Wanted: the tilting link of a welding arm's wrist, holding the tool's reducer and gears. Datum: wrist centre, x to the tool, y along the tilt axis.

- Reducer: face x 162, body Ø100 × 50, sixteen M5 on Ø115, 6 mm pin.
- Cheek: face y 62; M8 at x 100, z ±18 and ±42; 6 mm pin between. Drives with 610 N m and fixes the housing along y.
- Tilt axis: 60 × 78 × 10 bearing, y −59.8 to −49.8; 65 × 80 × 8 seal, y −49 to −41.
- Shaft cartridge: Ø36, x 72, flange on y −60, four M4 on Ø48. Ø35 mitre gears meet at x 72, y 0.
- Two Ø75 gears, at x 0 and 72, beyond y −60; lid on y −85, eight M4 at radius 44.
- Zero pointer: two M4, x 139, y −67.
- Wrist body: radius 46 from y −40 to 26, then 72. Its zero mark, at x −66, y −55, faces one on the housing's rim.

Tool 50 kg. Grease is changed in service. Dusty site; 300 yearly.

Bores on three axes meet in one piece that the arm has to carry at full reach, so it is cast in aluminium: A356-T6, in sand at this volume. Only the reducer's room is cored. The smaller bores are cut from solid, which keeps their positions true.

The shape is an oval on the near side, a 124 mm block in the middle and a Ø126 barrel in front. The oval's pocket has a radius of 38.5, 1 mm more than the gears. The Ø36 cartridge bore runs on to y 18 to make room for the mitre gears. Its boss, of radius 24, clears the wrist body by 2 mm.

The bearing's outer ring floats in a plain Ø78 bore, because the cheek already fixes the housing along y. The cheek's 610 N m at x 100 is 6.1 kN, which four M8 screws hold by friction. M10 × 1 grease threads open into the mitre room and on both sides of the oval pocket.

The model, in CadQuery:

```python
"""Tilt housing."""

from math import cos, radians, sin, tan
import cadquery as cq

STOCK = 3
LEAD = 0.5
PITCH = {4: 0.7, 5: 0.8, 8: 1.25}

J6_SEAT_X = 162
J6_BODY_R, J6_LOW = 50, -50
HEAD_R = 46
HEAD_Y = -40
CROSS_SEAT_Y = -60
CROSS_D = 36
CROSS_X = 72
BEARING_6812 = (60, 78, 10)
TILT_SEAL = (65, 80, 8)
SEAL_FACE_Y = HEAD_Y - 1
MARK_LUG_Y = -55
OVAL_R, OVAL_INNER_Y, OVAL_Y, POCKET_R = 50, -49, -85, 38.5
BLOCK_X, BLOCK_HALF, BARREL_R, MITRE_ROOM = (88, 142), 62, 63, 37
POINTER_X, POINTER_Y = BLOCK_X[1] - 3, -BARREL_R - 4


def polar(r, angle, u=0, v=0):
    return u + r * cos(radians(angle)), v + r * sin(radians(angle))


def circle_of(count, r, start=0):
    return [polar(r, start + 360 * k / count) for k in range(count)]


def drafted(x0, x1, y0, y1, height):
    """A bar along y, with draft to both sides of the parting plane z = 0."""
    inset = height * tan(radians(1.2))
    corners = [(x0, 0), (x0 + inset, height), (x1 - inset, height),
               (x1, 0), (x1 - inset, -height), (x0 + inset, -height)]
    return cq.Workplane("XZ", origin=(0, y1, 0)).polyline(corners).close().extrude(y1 - y0)


def cutter(profile, place, points=((0, 0),)):
    """Revolves corners (r, z) about the normal of place, at each of the points."""
    tool = cq.Workplane("XZ").polyline(profile).close().revolve(360, (0, 0), (0, 1)).val()
    return place.pushPoints(points).eachpoint(lambda at: tool.moved(at), True)


def seat(d, depth):
    r = d / 2
    return [(0, 0), (0, -depth), (r, -depth), (r, -LEAD), (r + LEAD, 0)]


def stepped(d, depth, pilot, drilled):
    """A blind hole that is finished to depth in a deeper pilot hole."""
    tip = drilled + pilot / 2 / tan(radians(70))
    return [(0, 0), (0, -tip), (pilot / 2, -drilled), (pilot / 2, -depth), (d / 2, -depth), (d / 2, 0)]


def tapped(d, depth, fine=0):
    pitch = fine or PITCH[d]
    return stepped(d, depth, round(d - pitch + 0.001, 1), depth + 2 * pitch)


DOWEL_HOLE = stepped(6, 9, 5.8, 10)


def tilt_skin():
    x0, x1 = BLOCK_X

    # oval gear case
    crown = [(OVAL_Y - 1.5, 52), (OVAL_INNER_Y - 0.5, 52), (OVAL_INNER_Y + 0.5, 0),
             (OVAL_INNER_Y - 0.5, -52), (OVAL_Y - 1.5, -52)]
    body = (
        cq.Workplane("XZ", origin=(CROSS_X / 2, OVAL_Y, 0))
        .slot2D(CROSS_X + 2 * OVAL_R, 2 * OVAL_R)
        .extrude(-50)
        .intersect(cq.Workplane("YZ", origin=(-100, 0, 0)).polyline(crown).close().extrude(300))
    )

    # block
    section = [(BLOCK_HALF + 2.5, 0), (BLOCK_HALF + 1.3, BLOCK_HALF), (-40, BLOCK_HALF), (-BLOCK_HALF + 0.5, 38),
               (-BLOCK_HALF - 0.5, 0), (-BLOCK_HALF + 0.5, -38), (-40, -BLOCK_HALF), (BLOCK_HALF + 1.3, -BLOCK_HALF)]
    rounded = (
        cq.Workplane("YZ")
        .polyline(section)
        .close()
        .extrude(200)
        .edges("|X")
        .filter(lambda e: 63 < e.Center().y < 64)
        .fillet(3)
        .edges("|X")
        .filter(lambda e: -62 < e.Center().y < -39)
        .fillet(6)
    )
    body = body.union(drafted(x0 - 0.8, x1 + 0.8, -70, 70, BLOCK_HALF + 1).intersect(rounded))

    # barrel for the reducer
    body = body.union(cq.Workplane("YZ", origin=(x1 - 4, 0, 0)).circle(BARREL_R).extrude(J6_SEAT_X - x1 + 4))

    # column for the cross cartridge
    column = (
        cq.Workplane("XY", origin=(CROSS_X, 0, 0))
        .polyline([(0, OVAL_INNER_Y - 1), (30, OVAL_INNER_Y - 1), (24, OVAL_INNER_Y + 5), (24, 21.5), (0, 22)])
        .close()
        .revolve(360, (0, 0), (0, 1))
        .edges("%CIRCLE")
        .edges(">Y")
        .fillet(5)
    )
    body = body.union(column)

    # boss that takes the seal, and its drafted rib to the column
    low, top = OVAL_INNER_Y - 2, SEAL_FACE_Y + STOCK - 0.2
    drop = 20 * tan(radians(1))
    boss = cq.Workplane("XZ", origin=(0, SEAL_FACE_Y, 0)).circle(HEAD_R).extrude(SEAL_FACE_Y - low)
    rib = (
        cq.Workplane("YZ")
        .polyline([(low, -20), (top - drop, -20), (top, 0), (top - drop, 20), (low, 20)])
        .close()
        .extrude(CROSS_X)
    )
    body = body.union(boss).union(rib)

    # neck between column and block, and the pointer's lug
    body = body.union(cq.Workplane("YZ", origin=(CROSS_X, 0, 0)).circle(23.5).extrude(x0 + 4 - CROSS_X))
    return body.union(drafted(x1 - 18, J6_SEAT_X - 2, POINTER_Y, -55, 11))


def make_tilt_housing():
    body = tilt_skin()
    body = body.cut(
        cq.Workplane("XZ", origin=(CROSS_X / 2, CROSS_SEAT_Y, 0))
        .slot2D(CROSS_X + 2 * POCKET_R, 2 * POCKET_R)
        .extrude(30)
    )

    # cheek face and seal boss
    body = body.cut(cq.Workplane("XZ", origin=(115, BLOCK_HALF, 0)).circle(70).extrude(-STOCK))
    body = body.cut(cq.Workplane("XZ", origin=(0, SEAL_FACE_Y, 0)).circle(HEAD_R + 1.5).extrude(-STOCK))

    # near side
    cover = cq.Workplane("XZ", origin=(0, OVAL_Y, 0))
    cross = cq.Workplane("XZ", origin=(CROSS_X, CROSS_SEAT_Y, 0))
    pointer = cq.Workplane("XZ", origin=(POINTER_X, POINTER_Y, 0))
    cover_points = [polar(44, a + 90) for a in (0, 60, 120, 180)] + [polar(44, a - 90, CROSS_X) for a in (0, 60, 120, 180)]
    body = body.cut(cutter(seat(CROSS_D, 78), cross))
    body = body.cut(cutter(seat(BEARING_6812[1], SEAL_FACE_Y - TILT_SEAL[2] + 1 - OVAL_Y), cover))
    body = body.cut(cutter(tapped(4, 8), cross, circle_of(4, 24, 45)))
    body = body.cut(cutter(tapped(4, 9), cover, cover_points))
    body = body.cut(cutter(tapped(4, 9), pointer, [(0, -5), (0, 5)]))

    # far side
    cheek = cq.Workplane("ZX", origin=(100, BLOCK_HALF, 0))
    body = body.cut(cutter(seat(*TILT_SEAL[1:]), cq.Workplane("ZX", origin=(0, SEAL_FACE_Y, 0))))
    body = body.cut(cutter(tapped(8, 16), cheek, [(z, 0) for z in (-42, -18, 18, 42)]))
    body = body.cut(cutter(DOWEL_HOLE, cheek))

    # front
    front = cq.Workplane("YZ", origin=(J6_SEAT_X, 0, 0))
    body = body.cut(cutter(seat(2 * J6_BODY_R, 1 - J6_LOW), front))
    body = body.cut(
        cq.Workplane("YZ", origin=(CROSS_X, 0, 0)).circle(MITRE_ROOM / 2).extrude(J6_SEAT_X + J6_LOW - 1 - CROSS_X)
    )
    body = body.cut(cutter(tapped(5, 15), front, circle_of(16, 57.5, 11.25)))
    body = body.cut(cutter(DOWEL_HOLE, front, [polar(57.5, 22.5)]))

    # grease inlet to the mitres, and on through the reducer
    inlet = cq.Workplane("XY", origin=(100, 0, BLOCK_HALF))
    body = body.cut(cutter(tapped(10, 12, fine=1), inlet))
    body = body.cut(
        cq.Workplane("XY", origin=(100, 0, BLOCK_HALF)).circle(3).extrude(-(BLOCK_HALF - MITRE_ROOM / 2 + 1))
    )

    # grease plugs on both sides of the mesh
    body = body.cut(
        cq.Workplane("XY", origin=(CROSS_X / 2, (OVAL_Y + CROSS_SEAT_Y) / 2, -OVAL_R)).circle(5).extrude(2 * OVAL_R)
    )

    # zero mark
    mark = [(0, 0), (0, -0.5 - 1 / tan(radians(70))), (1, -0.5), (1, 0)]
    return body.cut(cutter(mark, cq.Workplane("ZY", origin=(-OVAL_R, MARK_LUG_Y, 0))))


result = make_tilt_housing()
```
